We need the panel that closes the rear of a small guitar body. Take the datum on the centreline at the neck end, on the top's face, with y to the tail and z up (mm).

Seen from the front, the body's outline is a straight to x = 35, tangent arcs (radius/turn) 95/25°, 71/66°, 240/19°, 54/−65°, 168/54°, 99/54°, 175/27°, and a straight to the centreline, mirrored about it. The panel glues to the rim on a plane that lies at z = −82 at the neck end and falls 2.8° toward the tail. Three cross braces are glued inside it, 97, 215 and 322 mm along that plane.

The player's body presses on it with up to 50 N, and it rubs on clothing. Humidity varies from 40 to 60%. Cost matters more here than sound. 2,000 a year.

A solid panel this wide swells and shrinks across its grain, while the braces glued across it do not. Plywood, 3 mm thick with a mahogany face, avoids most of that and needs no matched boards, which serves the cost.

It is flat. A dome would be stiffer, but would need curved braces and a dished mould. The braces leave no more than about 109 mm between them for the panel to span.

The panel is routed oversize, glued to the finished rim and trimmed flush there, so small errors in the bent sides do not show. Its outer edge is then rounded to 2 mm, for comfort against the body; 1 mm of straight edge remains at the glue line. Varnish covers the outside only.

CAD program (CadQuery, mm):

```python
"""Back, in its own frame: origin on the glue face, on the centreline at the neck end, 82 mm below the brief's datum; y runs along that face to the tail, z square to it toward the top."""

from math import cos, radians, sin

import cadquery as cq

rim_arcs = [(95, 25), (71, 66), (240, 19), (54, -65), (168, 54), (99, 54), (175, 27)]  # radius and turn, neck to tail
neck_flat, body_depth, back_slope = 35, 85, 2.8
back_t = 3
edge_r = 2


def rim_line(plane):
    """The bass half of the outline, from the centre line at the neck to the centre line at the tail."""
    line = cq.Workplane(plane).moveTo(0, 0).lineTo(neck_flat, 0)
    x, y, heading = neck_flat, 0, 0
    for radius, turn in rim_arcs:
        r = radius if turn > 0 else -radius
        cx, cy = x - r * sin(heading), y + r * cos(heading)
        middle = heading + radians(turn) / 2
        heading += radians(turn)
        x, y = cx + r * sin(heading), cy - r * cos(heading)
        line = line.threePointArc((cx + r * sin(middle), cy - r * cos(middle)), (x, y))
    return line.lineTo(0, y)


slope = radians(back_slope)
height = body_depth - back_t
BACK = cq.Plane(
    origin=(0, -height * sin(slope), height * cos(slope)),
    xDir=(1, 0, 0),
    normal=(0, -sin(slope), cos(slope)),
)

# Mahogany-faced laminate, glued on oversize and trimmed flush with the sides; flat instead of domed
sheet = cq.Workplane("XY", origin=(0, 0, -back_t)).box(1000, 1200, back_t, centered=(True, True, False))
back = (
    rim_line(BACK)
    .mirrorY()
    .extrude(-2 * body_depth)
    .intersect(sheet)
    .faces("<Z")
    .edges()
    .fillet(edge_r)
)

result = back
```
